We need the shaft of a 4,000 rpm servo motor, 3,000 a year. Places run from the motor's mounting face, forward positive.

- Pinion: shank 16.04 × 34, entering the front end at z 73; 4 mm cross pin at z 48.5.
- Seal sleeve: bore 24, z 58.5 to 69.
- Front bearing: bore 30, z 33 to 52, then a 0.5 shim and a DIN 471 circlip 30 × 1.5.
- Rotor stack with end rings: bore 28, z 23 to −48.
- Brake hub: bore 25, z −53 to −73, key 8 × 7 × 18, circlip 25 × 1.2; it needs 0.2 end play.
- Rear bearing: bore 20, z −103.5 to −117.5.
- Resolver rotor: bore 12.7, z −124 to −148, then an M12 × 1 nut.

At peak the teeth push 4.2 kN across the shaft at z 84 and 1.4 kN along it, either way, at radius 8, with 30 N m of torque.

Stack, bearings and hub slide on from one end or the other, so the diameters fall both ways from a 38 mm collar between z 23 and 33. The collar parts the rotor stack from the front bearing and takes forward thrust; the circlip takes rearward thrust.

The part is turned from heat-treated 42CrMo4 bar and its seats are ground. The pinion must be pressed in before that, as its 0.04 press swells the front bearing's seat by 0.02 and the sleeve's by 0.03. The most stressed plain section is the step to 24 mm, hollowed by the 16 mm bore. There the peak gives 4.2 kN × 25.5 mm plus 11 N m, or 118 N m, and 108 MPa.

The bore is 35 deep, 1 more than the shank. Bearing seats are 0.01 over size. The rotor seat is knurled to 28.06, so the stack and its rings press on without a key. The brake hub's shoulder lies at z −52.8, which gives its end play, and its keyway is 4 deep. A relief at the inner end of the M12 thread lets the threading tool run out.

The model, in build123d:

```python
"""Shaft. The seat of the rotor's sheets is knurled. z = 0 lies in the flange's face."""

from math import radians, tan
from build123d import *

RECESS_Z = 58.2
JOINT_Z = -68
DOWEL_D = 4
DOWEL_SEAT_D = DOWEL_D - 0.02  # reamed
COVER_SPIGOT_L = 6.5
COVER_GAP = 0.3  # the cover stands clear of the recess's floor, so that its screws clamp the front bearing's outer ring
COVER_Z = RECESS_Z + COVER_GAP  # as they draw it over this gap, its screws are tightened in turn to 2.5 N m and no more
FRONT_BEARING, REAR_BEARING = (30, 72, 19), (20, 47, 14)
BEARING_PRESS = 0.01  # near the top of k5
FRONT_CLIP_Z = COVER_Z - COVER_SPIGOT_L + 0.5
FRONT_BEARING_Z = COVER_Z - COVER_SPIGOT_L - FRONT_BEARING[2]
FRONT_CLIP, HUB_CLIP = (28.6, 1.6, 1.5, 3.5), (23.9, 1.3, 1.2, 3)  # DIN 471 for 30 and 25: the groove's diameter and width, the ring's thickness and width
CENTRE_D, CENTRE_MOUTH_D, CENTRE_DEPTH = 2.5, 5.3, 5.5  # DIN 332 A2.5
SHANK_D = 16
SHANK_L = 34
SHANK_BORE_DEPTH, SHANK_REAM = SHANK_L + 1, 0.5
CROSS_PIN_Z = 48.5
CORE_Z = 20
ROTOR_SEAT_D = 28
KNURL_PRESS = 0.06
BALANCE_T = 3
BRAKE_BACK_Z = JOINT_Z - 34
HUB_L = 20
HUB_Z = JOINT_Z - 5
HUB_END_PLAY = 0.2  # between shoulder and circlip, so that the clip enters its groove behind the longest hub
KEY_W = 8
KEY_H = 7
KEY_L = 18
KEY_DEPTH = 4
BEARING_FLOAT = 1.5
REAR_BEARING_Z = BRAKE_BACK_Z - BEARING_FLOAT - REAR_BEARING[2]
RESOLVER_Z = JOINT_Z - 55
RESOLVER_BORE_D = 12.7
RESOLVER_ROTOR_L = 24
RESOLVER_ROTOR_Z = RESOLVER_Z - 1
NUT_Z = RESOLVER_ROTOR_Z - RESOLVER_ROTOR_L
SHAFT_END_D, SHAFT_END_Z = 24, 73
SLEEVE_Z = 58.5
SLEEVE_PRESS = 0.02
COLLAR_D, COLLAR_Z, HUB_SEAT_D = 38, CORE_Z + BALANCE_T, 25
TAIL_THREAD_D = 12
TAIL_Z = NUT_Z - 7.5


def slope(angle):
    return tan(radians(angle))


def outline(points, plane=Plane.XY):
    """A polygon. A third number rounds that corner or, if negative, chamfers it."""
    with BuildSketch() as sketch:
        with BuildLine():
            Polyline([point[:2] for point in points], close=True)
        make_face()
        for x, y, size in (point for point in points if len(point) == 3 and point[2]):
            corner = sketch.vertices().sort_by_distance((x, y, 0))[0]
            fillet(corner, size) if size > 0 else chamfer(corner, -size)
    return plane * sketch.sketch


def section(points):
    """Half a section through the axis, from points (radius, z)."""
    return outline(points, Plane.XZ)


def centre_hole():
    """DIN 332 A, going down from z = 0."""
    cone = (CENTRE_MOUTH_D - CENTRE_D) / 2 / slope(30)
    with BuildPart() as hole:
        revolve(section([(0, 0), (CENTRE_MOUTH_D / 2, 0), (CENTRE_D / 2, -cone), (CENTRE_D / 2, -CENTRE_DEPTH), (0, -CENTRE_DEPTH - CENTRE_D / 2 * slope(31))]), Axis.Z)
    return hole.part


KEY_Z = HUB_Z + HUB_L / 2
CLIP_GROOVES = [(FRONT_CLIP[0], FRONT_CLIP_Z + FRONT_CLIP[2] - FRONT_CLIP[1], FRONT_CLIP[1]), (HUB_CLIP[0], HUB_Z - HUB_CLIP[2], HUB_CLIP[1])]
TAIL_RELIEF = (TAIL_THREAD_D - 1.6, NUT_Z, 2)
SHAFT_STEPS = [
    (TAIL_THREAD_D, NUT_Z + TAIL_RELIEF[2], 0.7),
    (RESOLVER_BORE_D - 0.02, RESOLVER_ROTOR_Z, 0),
    (REAR_BEARING[0] + BEARING_PRESS, REAR_BEARING_Z + REAR_BEARING[2], 0.5),
    (HUB_SEAT_D - 0.02, HUB_Z + HUB_L + HUB_END_PLAY, 0.5),
    (ROTOR_SEAT_D + KNURL_PRESS, COLLAR_Z, 0.5),
    (COLLAR_D, FRONT_BEARING_Z, 0.2),
    (FRONT_BEARING[0] + BEARING_PRESS, SLEEVE_Z, 0.8),
    (SHAFT_END_D + SLEEVE_PRESS, SHAFT_END_Z, 0.3),
]

points, start = [(0, TAIL_Z)], TAIL_Z
for diameter, end, lead_in in SHAFT_STEPS:
    points += [(diameter / 2, start, -lead_in * (end <= FRONT_BEARING_Z)), (diameter / 2, end, -lead_in * (end >= FRONT_BEARING_Z))]
    start = end
drill_r = (SHANK_D - SHANK_REAM) / 2
with BuildPart() as shaft:
    revolve(section([*points, (0, SHAFT_END_Z)]), Axis.Z)
    for diameter, z, width in (*CLIP_GROOVES, TAIL_RELIEF):
        revolve(section([(diameter / 2, z), (COLLAR_D, z), (COLLAR_D, z + width), (diameter / 2, z + width)]), Axis.Z, mode=Mode.SUBTRACT)
    # Bore and cross hole for the pinion's shank, and the tail's centre hole
    floor = SHAFT_END_Z - SHANK_BORE_DEPTH
    revolve(section([(0, SHAFT_END_Z), (SHANK_D / 2 + 0.5, SHAFT_END_Z), (SHANK_D / 2, SHAFT_END_Z - 0.5), (SHANK_D / 2, floor), (drill_r, floor),
                     (drill_r, floor - 1), (0, floor - 1 - drill_r * slope(31))]), Axis.Z, mode=Mode.SUBTRACT)
    with Locations((0, 0, CROSS_PIN_Z)):
        Cylinder(DOWEL_SEAT_D / 2, COLLAR_D, rotation=(0, 90, 0), mode=Mode.SUBTRACT)
    with Locations((0, 0, TAIL_Z)):
        add(centre_hole(), rotation=(180, 0, 0), mode=Mode.SUBTRACT)
    # Keyway for the brake hub
    with BuildSketch(Plane.YZ.offset(HUB_SEAT_D / 2 - KEY_DEPTH)):
        with Locations((0, KEY_Z)):
            SlotOverall(KEY_L, KEY_W, rotation=90)
    extrude(amount=KEY_H, mode=Mode.SUBTRACT)

result = shaft.part
```
